- Sweeps dirt off the walls and ball grooves of a steel channel ahead of a moving carriage, at up to 500 mm/s, in grease and dust.
- Datum: middle of the channel's underside, z up.
- Channel: walls 60 mm apart, up to z 31. Grooves for 6.35 mm balls centred at x ±29.75, z 22.5. At their roots a slit 1.6 mm high runs out to x ±34.2.
- Mounted between a plastic cap, which spans z 16.5 to 45.5, and a steel plate, 0.9 mm apart.
- Passing through: a 15 mm screw at x 0, z 32, whose nut has its own wipers; two 6 mm sleeves at x ±22.5, z 32; a grease nipple, 7 mm over its corners, at x 16.5, z 40.
- A worn one is replaced. 1,000 a year.

A flat profile that presses lightly on steel in grease is a job for nitrile sheet. A die milled from solid steel cuts it in one stroke, and still pays at 1,000 a year. A bent steel-rule die is cheaper, but its cuts stray by about 0.25 mm, and the tabs press by only 0.1 mm. The width over the tabs is to be held within ±0.1 mm, so that each still presses by at least 0.05 mm.

- Thickness: 1 mm in a 0.9 mm gap, so it is squeezed by a tenth and held all over.
- Lips: the outline is 0.25 mm larger than the channel on each wall, and by about as much in the grooves.
- Tabs 1.8 mm high and 68.6 mm across close the slits at the groove roots. They press by only 0.1 mm, since thin tabs would buckle under more.
- Holes: 15.4 mm for the screw, which it does not need to touch; 6.2 mm for the sleeves; 7.5 mm for the nipple.
- The lower edge follows the cap at z 16.5, so the channel's floor is not swept.

The model, in build123d:

```python
"""Wiper."""

from build123d import *

AXIS_Z = 32
CHANNEL_W = 60
GUIDE_BALL = 6.35
GUIDE_X, GUIDE_Z = 29.75, 22.5
RELIEF_W, RELIEF_X = 1.6, 34.2  # room for the retaining wire at the groove's root
CAP_SCREWS = [(s * 22.5, AXIS_Z) for s in (1, -1)]
MOULD_FILLET = 0.5
CAP_CORNER = 2
CAP_Z = (16.5, 45.5)
GREASE_AT = (16.5, 40)
WIPER_T, WIPER_LIP, WIPER_TAB_LIP = 1, 0.25, 0.1  # the lips press so far on the rail's walls and grooves, and the tabs in the wires' reliefs
WIPER_BORE, WIPER_SLEEVE_HOLE, NIPPLE_HOLE = 15.4, 6.2, 7.5


def wiper_outline(gap, bore, screw_hole):
    """Follows the rail's walls and grooves at that distance; x and y are the stage's -x and z."""
    with BuildSketch() as outline:
        with Locations((0, sum(CAP_Z) / 2)):
            RectangleRounded(CHANNEL_W - 2 * gap, CAP_Z[1] - CAP_Z[0], CAP_CORNER)
        with Locations((GUIDE_X, GUIDE_Z), (-GUIDE_X, GUIDE_Z)):
            Circle(GUIDE_BALL / 2 - gap)
        with Locations((0, AXIS_Z)):
            Circle(bore / 2, mode=Mode.SUBTRACT)
        with Locations(*CAP_SCREWS):
            Circle(screw_hole / 2, mode=Mode.SUBTRACT)
        with Locations((-GREASE_AT[0], GREASE_AT[1])):
            Circle(NIPPLE_HOLE / 2, mode=Mode.SUBTRACT)
    return outline.sketch


with BuildPart() as wiper:
    with BuildSketch():
        add(wiper_outline(-WIPER_LIP, WIPER_BORE, WIPER_SLEEVE_HOLE))
        with Locations((0, GUIDE_Z)):  # tabs close the wires' reliefs
            RectangleRounded(2 * (RELIEF_X + WIPER_TAB_LIP), RELIEF_W + 2 * WIPER_TAB_LIP, MOULD_FILLET)
    extrude(amount=WIPER_T)

result = wiper.part
```
